Two outer-rotor motors, alike but for their shafts, drive roll and pitch in a small camera gimbal, and this is their fixed end. Heights start at the mounting face. The motor bolts to a 2.3 mm web with M2.5 x 6 countersunk screws, 16 mm apart in one motor and 19 mm in the other. The web has a 7.1 mm bore to centre it.

A 3 mm shaft runs in two 3 x 7 x 3 mm bearings, one from -0.8 to 2.2 mm and one from 17.1 to 20.1 mm. The inner one sees about 100 N sideways in a hard landing. The stator, 9.5 mm in bore and 22 mm outside, sits at 6.6 to 14.6 mm, and its coils reach 2 mm beyond each end. A 28 mm steel rotor turns round it from 5.7 mm upward. Three thin wires leave sideways through a 2.5 mm sleeve. Landings are dusty, and mass matters. With two in each gimbal, we use 2,400 a year.

Flange and stator tube are one turned piece of 6061-T6, so both bearing seats share an axis. The tube is 9.46 mm outside for a bonded stator, with an 11 mm step to set its height. Each bearing presses lightly into a 6.99 mm seat against the shoulder of a 6 mm bore. The inner seat is only 2.2 mm deep, so that bearing stands 0.8 mm proud and centres the motor in its web.

The flange is 28 mm across. Its four M2.5 threads form a cross, one pair at 16 mm and one at 19 mm, so one part serves both positions. The floor is 3.8 mm thick, just over the screws' 3.7 mm reach, so they can't touch the coils.

Between the screw spokes I mill pockets that leave a 1 mm skin: lighter, and dust stays out there. Left open, the two screw holes that a motor doesn't use would let 2 mm grit straight through to the coils and magnets. I close each with an M2.5 x 3 set screw in threadlocker, flush with the mounting face; it ends 0.8 mm short of the floor's inner side. The two add about 0.15 g to a motor, and one part still serves both positions. The 2.5 mm wire hole enters one pocket through the rim. The rim stops 0.4 mm short of the rotor.

The part in OpenSCAD (millimetres):

```openscad
// Motor base.

$fn = 96;

EDGE = 0.3;  // edge breaks and lead-ins
GLUE = 0.04;  // play of the bonded stator, taken off the tube
BEARING_PRESS = 0.01;  // an N7 seat, which only centres the outer ring: a shoulder takes its thrust
MOTOR_SCREW = 2.5;
MOTOR_D = 28;
MOTOR_H = 26.4;
BASE_H = 5.3;
CAP_H = 5.4;
BASE_FLOOR = 3.8;
BASE_RECESS_D = 25.6;
BASE_POCKET_R = [5.6, 12.7];
BASE_SKIN = 1;
BASE_SPOKE_W = 5;
BASE_HOLES = [19, 16];
LEAD_ANGLE = 40;
LEAD_Z = 3.2;
LEAD_HOLE = 2.5;
SLEEVE_R = 12.4;
TUBE_D = 9.5;
SEAT_D = 11;
STACK_Z = 6.6;
BEARING = [3, 7, 3, 4.3];  // 683: bore, outside, width, inner ring
BEARING_PROUD = 0.8;  // the inner bearing centres the motor in the web
BEARING_SEAT = BEARING[1] - BEARING_PRESS;
BASE_BORE = 6;
CLIP_T = 0.6;
WASHER_T = 0.3;
CAP_Z = MOTOR_H - CAP_H;
CLIP_Z = CAP_Z - CLIP_T;  // a clip holds the shaft; its groove in the shaft lies beyond the outer bearing, where the shaft is not bent
TUBE_TOP = CLIP_Z - WASHER_T;
RIB_BLEND = 2.1;
eps = 0.01;

BASE_SCREWS = [
    [BASE_HOLES[0] / 2, 0],
    [0, BASE_HOLES[1] / 2],
    [-BASE_HOLES[0] / 2, 0],
    [0, -BASE_HOLES[1] / 2]
];

// Lighten the base, and leave a spoke for each screw.
module base_pockets() {
    offset(r = RIB_BLEND) offset(delta = -RIB_BLEND)
        difference() {
            circle(BASE_POCKET_R[1]);
            circle(BASE_POCKET_R[0]);
            for (turn = [0, 90])
                rotate(turn) square([MOTOR_D, BASE_SPOKE_W], center = true);
        }
}

// The base, its tube and both bearing seats, turned about the shaft.
module turned_base() {
    motor = MOTOR_D / 2;
    recess = BASE_RECESS_D / 2;
    seat = SEAT_D / 2;
    tube = (TUBE_D - GLUE) / 2;
    bore = BASE_BORE / 2;
    outside = BEARING_SEAT / 2;
    width = BEARING[2];

    rotate_extrude()
        polygon([
            [outside + EDGE, 0],
            [motor - EDGE, 0],
            [motor, EDGE],
            [motor, BASE_H],
            [recess, BASE_H],
            [recess, BASE_FLOOR],
            [seat, BASE_FLOOR],
            [seat, STACK_Z],
            [tube, STACK_Z],
            [tube, TUBE_TOP - EDGE],
            [tube - EDGE, TUBE_TOP],
            [outside + EDGE, TUBE_TOP],
            [outside, TUBE_TOP - EDGE],
            [outside, TUBE_TOP - width],
            [bore, TUBE_TOP - width],
            [bore, width - BEARING_PROUD],
            [outside, width - BEARING_PROUD],
            [outside, EDGE]
        ]);
}

difference() {
    turned_base();

    translate([0, 0, BASE_SKIN])
        linear_extrude(BASE_H) base_pockets();

    // the two that a motor doesn't use are closed with M2.5 x 3 set screws
    for (p = BASE_SCREWS)
        translate([p[0], p[1], -eps])
            cylinder(d = MOTOR_SCREW, h = BASE_H + 2 * eps);

    rotate([0, 0, LEAD_ANGLE])
        translate([SLEEVE_R, 0, LEAD_Z])
            rotate([0, 90, 0])
                cylinder(d = LEAD_HOLE, h = MOTOR_D);
}
```
